A long hollow shaft takes the bend motion from a belt at the elbow to a gear in the wrist, at up to 3,300 rpm and about 1 N m. A second shaft, 8 mm across, turns inside it. Measure from the rear end.

1. Pulley: bore 17, 0 to 13.2; 2 mm key, set screw at 6.85.
2. Ball bearings 17 x 26 x 5: the rear one, 80 to 85, may float; the front one, 605.5 to 610.5, locates.
3. Mitre gear: bore 17, from 610.5; 2 mm key, set screw at 615.5.
4. A thrust washer stands at 632.5.
5. The inner shaft runs in needle bearings 8 x 12 x 10 near both ends, and needs a bonded bush, 11 mm outside, halfway.
6. Between its ball bearings the shaft passes a 20 mm bore, and behind the rear one a 21 mm bore.
7. Our lathes take 500 mm. We make 25 a year.

At 632.45 mm it is too long for the lathes, so it starts as drawn steel tube, 18 x 11 mm. It is cut off, and but for one small hole only its ends are worked: milled flats and keyseats, then ground seats.

Held at its two bearings, with the inner shaft's weight, it would whirl at about 8,000 rpm, well above 3,300.

Both ends are ground to 17 mm. The front shoulder, at 605.5, locates its bearing; the rear one stands 1 mm clear of its bearing, so that end floats. The bore opens to 11.98 mm for the needle bearings. A set screw over a needle bearing would dent its thin cup, so the rear bearing sits at the floor of a seat 24 mm deep, beyond the pulley's flat, and the front one lies beyond the gear's. The keyseats are opposite the flats; the thinnest wall, 1.3 mm, is under the pulley's key.

A 2.5 mm hole halfway lets in the glue for the bush.

The model, in FreeCAD:

```python
"""Bend tube. Neither set screw bears over a needle bearing. The steady bush is set by a mandrel, and its glue goes in through the hole.
z runs forward along the tube from the elbow axis: the rear end is at -204.5, and the front end at 427.95."""

import FreeCAD as App
import Part
from FreeCAD import Vector

LEAD_IN = 0.5
FLAT = 0.5  # depth of a flat for a set screw
HUB_KEY_W, HUB_KEY_PULLEY, HUB_KEY_GEAR, HUB_KEY_TURN = 2, 10, 8, 180
FLOAT = 1  # room for a bearing that doesn't locate its shaft

FOREARM = 525
BALL = {"6803": (17, 26, 5)}
NEEDLE_BEARING_OD = 12  # outside diameter, once pressed in
NEEDLE_BEARING_L = 10  # width
NEEDLE_SEAT_D, NEEDLE_SEAT_L = NEEDLE_BEARING_OD - 0.02, NEEDLE_BEARING_L + 0.5  # N6
THRUST_WASHER = (8.1, 15, 1.5)
ROLL_UNIT_OUT = 19
CASE_REAR = -205
BRACKET_H = 59.5
ROLL_SEAT = CASE_REAR + BRACKET_H
ROLL_OUT = ROLL_SEAT + ROLL_UNIT_OUT
PULLEY_MID = 6.85
BEND_PULLEY_X = CASE_REAR + 0.5
CROSS_X = -76.5  # from the wrist centre to the cross shaft that the mitre gear drives
TUBE_MITRE_MOUNTING, TUBE_MITRE_SCREW_AT = 42.5, 37.5  # its long hub puts the set screw behind the needle bearing
SMALL_MITRE_MOUNTING = 19
APEX_X = FOREARM + CROSS_X
BEND_TUBE_OD, BEND_TUBE_BORE = 18, 11
BEND_TUBE_REAR_SEAT = 24
BEND_TUBE_FLAT_LENGTHS = (12, 8)
BEND_TUBE_GLUE_HOLE = 2.5
BEND_TUBE_X = (BEND_PULLEY_X, APEX_X - SMALL_MITRE_MOUNTING - THRUST_WASHER[2] - 0.05)
NOSE_END = APEX_X - TUBE_MITRE_MOUNTING


def turned(*corners):
    """Solid of revolution about z through (diameter, z) corners."""
    points = [Vector(0, d / 2, z) for d, z in corners]
    section = Part.Face(Part.makePolygon(points + points[:1]))
    return section.revolve(Vector(0, 0, 0), Vector(0, 0, 1), 360)


def flat(d, start, end, depth=FLAT):
    return Part.makeBox(d, d, end - start, Vector(d / 2 - depth, -d / 2, start))


def keyseat(d, width, length, z):
    """DIN 6885 A, on the +x side."""
    x, r = d / 2 - 0.6 * width, width / 2
    low, high = z - length / 2 + r, z + length / 2 - r
    seat = Part.Wire([
        Part.LineSegment(Vector(x, r, low), Vector(x, r, high)).toShape(),
        Part.Arc(Vector(x, r, high), Vector(x, 0, high + r), Vector(x, -r, high)).toShape(),
        Part.LineSegment(Vector(x, -r, high), Vector(x, -r, low)).toShape(),
        Part.Arc(Vector(x, -r, low), Vector(x, 0, low - r), Vector(x, r, low)).toShape(),
    ])
    return Part.Face(seat).extrude(Vector(width, 0, 0))


REAR_TUBE_BEARING = ROLL_OUT + 2
NEEDLE_FLOORS = (BEND_TUBE_X[0] + BEND_TUBE_REAR_SEAT, BEND_TUBE_X[1] - NEEDLE_SEAT_L)
BEND_TUBE_FLATS = ((BEND_TUBE_X[0], BEND_TUBE_X[0] + BEND_TUBE_FLAT_LENGTHS[0]),
                   tuple(APEX_X - TUBE_MITRE_SCREW_AT + way * BEND_TUBE_FLAT_LENGTHS[1] / 2 for way in (-1, 1)))
BEND_TUBE_KEYS = ((HUB_KEY_PULLEY, BEND_PULLEY_X + PULLEY_MID), (HUB_KEY_GEAR, APEX_X - TUBE_MITRE_SCREW_AT))  # length and middle

(seat, _, width), cup = BALL["6803"], NEEDLE_SEAT_D
(rear, front), shoulder = BEND_TUBE_X, REAR_TUBE_BEARING + width + FLOAT
tube = turned(
    (seat - 2 * LEAD_IN, rear), (seat, rear + LEAD_IN),
    (seat, shoulder), (BEND_TUBE_OD, shoulder),
    (BEND_TUBE_OD, NOSE_END - width), (seat, NOSE_END - width),
    (seat, front - LEAD_IN), (seat - 2 * LEAD_IN, front),
    (cup + 2 * LEAD_IN, front), (cup, front - LEAD_IN),
    (cup, NEEDLE_FLOORS[1]), (BEND_TUBE_BORE, NEEDLE_FLOORS[1]),
    (BEND_TUBE_BORE, NEEDLE_FLOORS[0]), (cup, NEEDLE_FLOORS[0]),
    (cup, rear + LEAD_IN), (cup + 2 * LEAD_IN, rear),
)
for start, end in BEND_TUBE_FLATS:
    tube = tube.cut(flat(seat, start, end))
for length, z in BEND_TUBE_KEYS:
    key = keyseat(seat, HUB_KEY_W, length, z)
    tube = tube.cut(key.rotated(Vector(0, 0, 0), Vector(0, 0, 1), HUB_KEY_TURN))
glue_hole = Part.makeCylinder(BEND_TUBE_GLUE_HOLE / 2, BEND_TUBE_OD / 2 + 1, Vector(0, 0, sum(BEND_TUBE_X) / 2), Vector(1, 0, 0))
tube = tube.cut(glue_hole)

result = tube
Part.show(result)
```
